This block holds a flow meter's gas path: 2-200 L/min, dry gases, 8 bar, 12 at proof. Datum: gas axis at mid-length, x downstream, z up, mm.

- Both ends: spigot 29.9 x 4 carrying a 29 x 2 O-ring; M5 screws 12 deep at y ±19, z ±17.
- Inlet bore: 2 for a spring, then 13.5 of screens and rings, 29.8 across, 26 clear.
- Top, z = 22: flat sensor board, chip at x = -3 flush in a lid 19.4 x 0.5 below it; O-ring 22 x 2; M3 screws 6 deep at (-14.5, ±11.5), (10.5, ±9.5). Its vias, at x = 16.5 within y ±3, must stay clear.
- Posts: M3, 6 deep, at (-23, ±11.5), (27, ±11.5).
- Underside, z = -23.5: M4, 6 deep, at (±20, ±12.5).

The chip needs about 1% of the gas, laminar. Show the flow direction. Limits: 75 long, 50 wide, 400 g. 2,000 a year.

The mass limit settles the material: in 6061-T6 the block weighs about 300 g, in steel nearly three times that. It is sawn from bar, bored from both ends, milled and anodised.

The inlet bore is 30 mm and ends on a shoulder 19.5 mm deep, which carries the screens. From there the passage narrows from 26 to 13 mm, which gives about 350 Pa at 200 L/min to drive the sample. A 2.5 mm riser behind the shoulder feeds a 4 mm wide duct in the top face. The duct is 1.8 mm deep, so 1.3 mm stays open under the lid. A 1.5 mm orifice returns the gas to the throat.

All ring seats are 1.5 mm deep, which squeezes a 2 mm cord by a quarter. A 0.6 mm recess clears the lid, and another the vias. Every thread is blind; the closest M3 hole leaves 1.5 mm of wall to the bore. A vee-cut arrow on the side shows the flow.

CAD program (FreeCAD, mm):

```python
"""Centre body."""

import math

import FreeCAD as App
import Part
from FreeCAD import Vector

M3 = 3
M3_PITCH = 0.5
M3_THREAD = 8
M3_DRILLED = 9
M4, M4_PITCH, M4_THREAD, M4_DRILLED = 4, 0.7, 8.5, 10
M5 = 5
M5_PITCH = 0.8
M5_THREAD = 15.5
M5_DRILLED = 17.5
DRILL_POINT, EDGE_BREAK = 140, 0.3
END_H = 47
AXIS_Z = END_H / 2
BOLT_Y = 19
BOLT_Z = 17
BOLTS = [(y, z) for y in (-BOLT_Y, BOLT_Y) for z in (-BOLT_Z, BOLT_Z)]
SPIGOT_L = 4
CORD, GROOVE_DEPTH, GROOVE_W = 2, 1.5, 2.8  # the seals are squeezed by a quarter
GROOVE_D = 35
SCREENS = 3
SCREEN_T = 0.5
SPACER_L, FLOW_D = 4, 26
STACK_GAP = 2  # a wave spring in this gap presses the stack with 65 N; 25 to 105 N if the gap is 0.8 off
BODY_L, BODY_W, BODY_H = 64, 49, 45.5
DECK = BODY_H - AXIS_Z
CHAMBER_D, CHAMBER_L = 30, SPIGOT_L + STACK_GAP + SCREENS * (SCREEN_T + SPACER_L)
NOZZLE_L, THROAT_D, THROAT_L, DIFFUSER_D = 13, 13, 6, 20
SHOULDER_X = CHAMBER_L - BODY_L / 2
THROAT_X = SHOULDER_X + NOZZLE_L
NOZZLE_DROP = (FLOW_D - THROAT_D) / 2
NOZZLE_R = (NOZZLE_L**2 + NOZZLE_DROP**2) / (4 * NOZZLE_DROP)
MOUNT_X, MOUNT_Y = 20, 12.5  # four M4 in the underside take a bracket's screws, 6 deep
MOUNTS = [(x, y) for x in (-MOUNT_X, MOUNT_X) for y in (-MOUNT_Y, MOUNT_Y)]
ARROW_Z, ARROW_DEPTH = -8.5, 0.3
HALF_ARROW = [(-18, 1.5), (11, 1.5), (9.5, 3.7)]
ARROW = [*[(x, ARROW_Z - z) for x, z in HALF_ARROW], (18, ARROW_Z), *[(x, ARROW_Z + z) for x, z in HALF_ARROW[::-1]]]
DUCT_L, DUCT_W, DUCT_H, RISER_D, ORIFICE_D, ORIFICE_L = 14, 4, 1.3, 2.5, 1.5, 2
SENSOR_X = SHOULDER_X + RISER_D + DUCT_L / 2
RISERS = [(SENSOR_X - DUCT_L / 2, 0), (SENSOR_X + DUCT_L / 2, 0)]
RISER_DEPTH = DECK - THROAT_D / 2 - ORIFICE_L
SENSOR_RING_D = 22
SEAT_D = SENSOR_RING_D + 2 * CORD
CLAMP_HOLES = [(x, side * y) for x, y in ((-11.5, 11.5), (13.5, 9.5)) for side in (-1, 1)]  # unlike pairs: it fits one way round only
CHIP_T = 0.5
LID_DROP = CHIP_T + 0.1
RELIEF_X = 19.5
RELIEF_L = 6
RELIEF_W = 2.5
DUCT_DEPTH = CHIP_T + DUCT_H
PLAY = 0.2
BOARD_W = 31
MAIN_FROM = -27
MAIN_TO = 31
POST_INSET = 4
POSTS = [(x, side * (BOARD_W / 2 - POST_INSET)) for x in (MAIN_FROM + POST_INSET, MAIN_TO - POST_INSET) for side in (-1, 1)]


def drill_point(d):
    return d / 2 / math.tan(math.radians(DRILL_POINT / 2))


def tapped_hole(d, pitch, thread, drilled):
    """The room of a blind thread under z = 0, with its countersink and drill point."""
    core = (d - pitch) / 2
    points = [(0, 0), (0, -drilled - drill_point(d - pitch)), (core, -drilled), (core, -thread),
              (d / 2, -thread), (d / 2, -EDGE_BREAK), (d / 2 + EDGE_BREAK, 0), (0, 0)]
    profile = Part.Face(Part.makePolygon([Vector(x, 0, z) for x, z in points]))
    return profile.revolve(Vector(0, 0, 0), Vector(0, 0, 1), 360)


def slot(length, width, depth):
    """A slot along x, sunk from z = 0, with its length between the centres of its ends."""
    x, r = length / 2, width / 2
    outline = Part.Wire([
        Part.makeLine(Vector(-x, -r, 0), Vector(x, -r, 0)),
        Part.Arc(Vector(x, -r, 0), Vector(x + r, 0, 0), Vector(x, r, 0)).toShape(),
        Part.makeLine(Vector(x, r, 0), Vector(-x, r, 0)),
        Part.Arc(Vector(-x, r, 0), Vector(-x - r, 0, 0), Vector(-x, -r, 0)).toShape(),
    ])
    return Part.Face(outline).extrude(Vector(0, 0, -depth))


inlet, outlet = -BODY_L / 2, BODY_L / 2
body = Part.makeBox(BODY_L, BODY_W, BODY_H, Vector(inlet, -BODY_W / 2, -AXIS_Z))
body = body.makeChamfer(EDGE_BREAK, [e for e in body.Edges if abs(e.BoundBox.XLength - BODY_L) < 0.01])

# Joint ring seats, screen chamber, contraction, throat and diffuser
start, end = Vector(SHOULDER_X, FLOW_D / 2, 0), Vector(THROAT_X, THROAT_D / 2, 0)
middle = (start + end) * 0.5
half_turn = math.asin(NOZZLE_L / 2 / NOZZLE_R) / 2
bulge = Vector(NOZZLE_R * math.sin(half_turn), -NOZZLE_R * (1 - math.cos(half_turn)), 0)
mouth = [(GROOVE_DEPTH + EDGE_BREAK, CHAMBER_D / 2), (GROOVE_DEPTH, CHAMBER_D / 2 + EDGE_BREAK),
         (GROOVE_DEPTH, GROOVE_D / 2), (0, GROOVE_D / 2), (0, 0)]
points = [(THROAT_X + THROAT_L, THROAT_D / 2), (outlet - SPIGOT_L - PLAY, DIFFUSER_D / 2),
          (outlet - SPIGOT_L - PLAY, CHAMBER_D / 2), *[(outlet - deep, r) for deep, r in mouth],
          *[(inlet + deep, r) for deep, r in mouth[::-1]], (SHOULDER_X, CHAMBER_D / 2)]
profile = Part.Wire([
    Part.Arc(start, start + bulge, middle).toShape(),
    Part.Arc(middle, end - bulge, end).toShape(),
    *Part.makePolygon([end, *[Vector(x, r, 0) for x, r in points], start]).Edges,
])
body = body.cut(Part.Face(profile).revolve(Vector(0, 0, 0), Vector(1, 0, 0), 360))

# Bypass: up from behind the screens, along the duct and down through an orifice into the throat
body = body.cut(slot(DUCT_L, DUCT_W, DUCT_DEPTH).translated(Vector(SENSOR_X, 0, DECK)))
for x, y in RISERS:
    body = body.cut(Part.makeCylinder(RISER_D / 2, RISER_DEPTH, Vector(x, y, DECK - RISER_DEPTH)))
x, y = RISERS[1]
body = body.cut(Part.makeCylinder(ORIFICE_D / 2, DECK, Vector(x, y, 0)))
point_l = drill_point(RISER_D)
body = body.cut(Part.makeCone(0, RISER_D / 2, point_l, Vector(x, y, DECK - RISER_DEPTH - point_l)))

# Room for the channel cover and under the carrier's vias, the sensor's O-ring groove, and all threads
body = body.cut(Part.makeCylinder(SENSOR_RING_D / 2, LID_DROP, Vector(SENSOR_X, 0, DECK - LID_DROP)))
relief = slot(RELIEF_L, RELIEF_W, LID_DROP).rotated(Vector(0, 0, 0), Vector(0, 0, 1), 90)
body = body.cut(relief.translated(Vector(SENSOR_X + RELIEF_X, 0, DECK)))
groove_base = Vector(SENSOR_X, 0, DECK - GROOVE_DEPTH)
groove = Part.makeCylinder(SEAT_D / 2, GROOVE_DEPTH, groove_base)
groove = groove.cut(Part.makeCylinder(SEAT_D / 2 - GROOVE_W, GROOVE_DEPTH, groove_base))
body = body.cut(groove)

hole = tapped_hole(M3, M3_PITCH, M3_THREAD, M3_DRILLED)
for x, y in [*POSTS, *[(SENSOR_X + x, y) for x, y in CLAMP_HOLES]]:
    body = body.cut(hole.translated(Vector(x, y, DECK)))
hole = tapped_hole(M4, M4_PITCH, M4_THREAD, M4_DRILLED).rotated(Vector(0, 0, 0), Vector(1, 0, 0), 180)
for x, y in MOUNTS:
    body = body.cut(hole.translated(Vector(x, y, -AXIS_Z)))
for x, turn in ((inlet, -90), (outlet, 90)):
    hole = tapped_hole(M5, M5_PITCH, M5_THREAD, M5_DRILLED).rotated(Vector(0, 0, 0), Vector(0, 1, 0), turn)
    for y, z in BOLTS:
        body = body.cut(hole.translated(Vector(x, y, z)))

# Flow arrow, engraved as a vee groove
corners = [Vector(x, -BODY_W / 2, z) for x, z in ARROW]
inward = Vector(0, ARROW_DEPTH, 0)
for a, b in zip(corners, corners[1:] + corners[:1]):
    side = Vector(0, 1, 0).cross(b - a).normalize() * ARROW_DEPTH
    square = Part.makePolygon([a + inward, a + side, a - inward, a - side, a + inward])
    body = body.cut(Part.Face(square).extrude(b - a))
for corner in corners:
    body = body.cut(Part.makeCone(1.1 * ARROW_DEPTH, 0, 1.1 * ARROW_DEPTH, corner, Vector(0, 1, 0)))

result = body
Part.show(result)
```
